- Links the lowest knob of a microscope stage to a small pinion at the top, 2.7 turns from end to end.
- Heights count down from the pinion's top face; the slide carriage passes 0.2 mm above it.
- Pinion: 2.8 mm thick, 4 mm bore, pitch radius 4.47 mm. Below it lies a 1 mm thrust washer with a 5.3 mm bore.
- Fixed brass support: bore 5 mm from 3.8 to 50.8, then 4.5 mm to 92.8. The shaft goes in from above.
- Knob: bore 4.5 mm from 93.2 to 108.5, then an M4 thread to 115. It is screwed along the shaft to set its drag, then locked by two M3 set screws at 106.
- Loads: 60 N mm against the end stop; a 20 N sideways knock on the knob, 25 mm below the support.
- It must turn smoothly, greased, at 5 to 40 °C.
- 800 a year.

Since the shaft goes down through its support, its fitted diameters below the pinion step down toward the knob: 4.97 mm at the upper journal, 4.47 mm at the lower, 4 mm at the thread. Each journal has 0.03 mm of play in its bore. Between them a 4.2 mm waist touches nothing, so the shaft bears only at the two ends.

It is turned from 303 stainless, which cuts freely and resists ethanol and damp; journals and waist are then ground. The pinion's seat is knurled to 4.04 mm, a press fit in the 4 mm bore.

The lower journal runs on into the knob and centres it. Below it, 3.5 mm of plain neck takes the set screws, so they do not bruise the journal or the M4 thread.

The knock bends the shaft where it leaves the support: 20 x 25 / 8.8 mm³ = 57 MPa, against a yield of about 200 MPa. Under 60 N mm the waist twists by 60 x 69.6 / (77,000 x 30.5) = 0.0018 rad, or 0.008 mm at the rack.

The model, in CadQuery:

```python
"""X shaft. It bears only at the two ends of the support's bore.

The origin is the middle of the pinion's top face, with z up. CEILING_Z, X_PINION_TOP, Y_INSERT_TOP, DISC_TOP
and SHAFT_END count from the top face of the stage's plate, 6.2 mm higher.
"""

import cadquery as cq

CEILING_Z = -10  # the support's top face
X_PINION_TOP = -6.2
X_PINION_H = 2.8
X_PINION_BORE = 4
WASHER_T, WAVE_H = 1, 0.6  # a wave washer is 1.08 high when free, and pushes with 25 N
SHAFT_BORE = 5
PLAY = 0.03
LOWER_BORE = 4.5
SHAFT_WAIST = 4.2
JOURNAL_L = 10
Y_INSERT_TOP = -77
Y_INSERT_L = 17
DISC_TOP = Y_INSERT_TOP - Y_INSERT_L - WASHER_T - WAVE_H
DISC_H = 4
SHAFT_END = -120.5
SHAFT_THREAD = 4
SHAFT_NECK_L = 10.5  # 3.5 of plain neck, where the set screws bear, and 7 of thread below it


def section(*points):
    """Half the section of a turned piece, from (diameter, z) corners."""
    return cq.Workplane("XZ").polyline([(d / 2, z) for d, z in points]).close()


SHAFT_L, PINION_SEAT_D = X_PINION_TOP - SHAFT_END, X_PINION_BORE + 0.04
SHAFT_JOURNALS = (CEILING_Z - JOURNAL_L - X_PINION_TOP, DISC_TOP - DISC_H + JOURNAL_L - X_PINION_TOP)

upper, lower, neck = SHAFT_BORE - PLAY, LOWER_BORE - PLAY, SHAFT_NECK_L - SHAFT_L
shaft = section(
    (0, 0), (PINION_SEAT_D - 0.4, 0), (PINION_SEAT_D, -0.4), (PINION_SEAT_D, -X_PINION_H), (upper, -X_PINION_H),
    (upper, SHAFT_JOURNALS[0]), (SHAFT_WAIST, SHAFT_JOURNALS[0]), (SHAFT_WAIST, SHAFT_JOURNALS[1]), (lower, SHAFT_JOURNALS[1]),
    (lower, neck), (SHAFT_THREAD, neck), (SHAFT_THREAD, 0.5 - SHAFT_L), (SHAFT_THREAD - 1, -SHAFT_L), (0, -SHAFT_L),
).revolve(360, (0, 0, 0), (0, 1, 0))

result = shaft
```
